This arm carries one front motor of an 8-inch quadcopter; we need 800 a year, and one piece must serve left and right. Measure along it from its innermost screw, 15.25 mm from the aircraft's centre line. It points 21.5 degrees forward of straight out. Its mirror twin meets it on the centre line, where the two should stop each other swivelling.

M3 screws pass up through it at 0, 12 and 24 mm, between two plates that hold it out to 31. The rotor axis is at 148. Motors have M3 holes on 16 to 19 mm circles, at 45 degrees to the arm, and a shaft end up to 6 mm across. A snap-on guard grips shoulders 21 mm wide, 7.6 beyond the rotor axis, and covers a tapering end up to 18.5 beyond it.

Thrust is 20 N upwards, and the tip may rise 3 mm. Keep it light.

Stiffness comes first, so I mill it from 7075-T6 plate, 5.5 mm thick and tapering from 11.5 to 10 mm along the shank. Everything is cut from one side in one set-up.

Four pockets, 7 wide and 4 deep, take about 6 g out of the underside and leave a 1.5 mm skin on top. At the innermost pocket, 20 N × 102 mm gives about 76 MPa, against a yield near 500. Even if the pockets ran all the way, the tip would rise 20 × 117³ / (3 × 71,000 × 90) = 1.7 mm.

The root is mitred at the arm's angle, 0.1 mm short of the centre line. That leaves 0.2 mm between the twins, so they don't stop each other swivelling as asked. The screws do it instead: the play in their holes, 0.2 mm over 24, lets an arm turn about half a degree, which brings its root less than 0.1 mm nearer to its twin. ROOT_GAP must come down to 0, so that the roots touch and stop an arm that is knocked backwards; the play in the screw holes takes up small errors in the cut. Knocked forwards, an arm's root moves away from its twin, and only the screws hold it. An 8 mm hole sits behind the first screw. The outline is symmetrical about the arm's axis, so the same piece fits both sides with its pockets down. Four slots at 45 degrees cover all the motor circles, round a 6.5 mm centre hole. The pad narrows to about 18 mm at the rotor axis, which gives the guard its shoulders.

The part in build123d (millimetres):

```python
"""Front arm."""

from math import cos, radians, tan
from build123d import *

ARM_T = 5.5
M3_HOLE = 3.2
STACK = 30.5
FRONT = dict(root=(STACK / 2, -STACK / 2), angle=-21.5, length=148, screw_pitch=12, lobe=31, flutes=4)
ARM_SCREWS = 3
ARM_SHANK_W, ARM_NECK_W = 11.5, 10
ROOT_W, ROOT_R, ROOT_GAP = 14, 3, 0.2  # the roots are mitred, with ROOT_GAP between them at the centre line
ROOT_HOLE_U, ROOT_HOLE_D = -8.5, 8
FLUTE_W, FLUTE_L, FLUTE_DEPTH, FLUTE_PITCH, FLUTE_END = 7, 22, 4, 24, 12  # pockets in the underside, from the pad inward
MOTOR_CIRCLES = (16, 19)
MOTOR_RELIEF_D = 6.5
MOTOR_SLOT_R, MOTOR_SLOT_L = sum(MOTOR_CIRCLES) / 4, (MOTOR_CIRCLES[1] - MOTOR_CIRCLES[0]) / 2
PAD_EARS = [(-17, ARM_NECK_W / 2, 15), (-8, 10.5, 4), (0, 8.8, 8), (10, 11.2, 4)]
PAD_POINT = [(12.5, 5.2, 6), (18.5, 1.6, 1.5)]  # under the guard's cap


def rounded(corners):
    """The face inside a ring of corners (x, y, radius)."""
    with BuildSketch() as sketch:
        Polygon(*[c[:2] for c in corners], align=None)
        for x, y, r in corners:
            if r:
                fillet(sketch.vertices().sort_by_distance((x, y, 0))[0], r)
    return sketch.sketch


def both_edges(half):
    return [*[(u, -v, r) for u, v, r in half if v], *reversed(half)]


def flutes(arm):
    """The middles of the pockets under an arm."""
    return [(arm["length"] - FLUTE_END - FLUTE_L / 2 - k * FLUTE_PITCH, 0) for k in range(arm["flutes"])]


arm = FRONT

length, angle = arm["length"], radians(abs(arm["angle"]))
point_u = (ROOT_GAP / 2 - arm["root"][0]) / cos(angle)
edge = [(point_u, 0, ROOT_R), (point_u + ROOT_W / 2 * tan(angle), ROOT_W / 2, ROOT_R), (arm["lobe"], ARM_SHANK_W / 2, 100),
        *[(length + u, v, r) for u, v, r in PAD_EARS + PAD_POINT]]
with BuildPart() as part:
    with BuildSketch():
        add(rounded(both_edges(edge)))
        with Locations((ROOT_HOLE_U, 0)):
            Circle(ROOT_HOLE_D / 2, mode=Mode.SUBTRACT)
        with Locations([(k * arm["screw_pitch"], 0) for k in range(ARM_SCREWS)]):
            Circle(M3_HOLE / 2, mode=Mode.SUBTRACT)
        with Locations((length, 0)):
            Circle(MOTOR_RELIEF_D / 2, mode=Mode.SUBTRACT)
            with PolarLocations(MOTOR_SLOT_R, 4, start_angle=45):
                SlotCenterToCenter(MOTOR_SLOT_L, M3_HOLE, mode=Mode.SUBTRACT)
    extrude(amount=ARM_T)
    with BuildSketch():
        with Locations(flutes(arm)):
            SlotOverall(FLUTE_L, FLUTE_W)
    extrude(amount=FLUTE_DEPTH, mode=Mode.SUBTRACT)

result = part.part
```
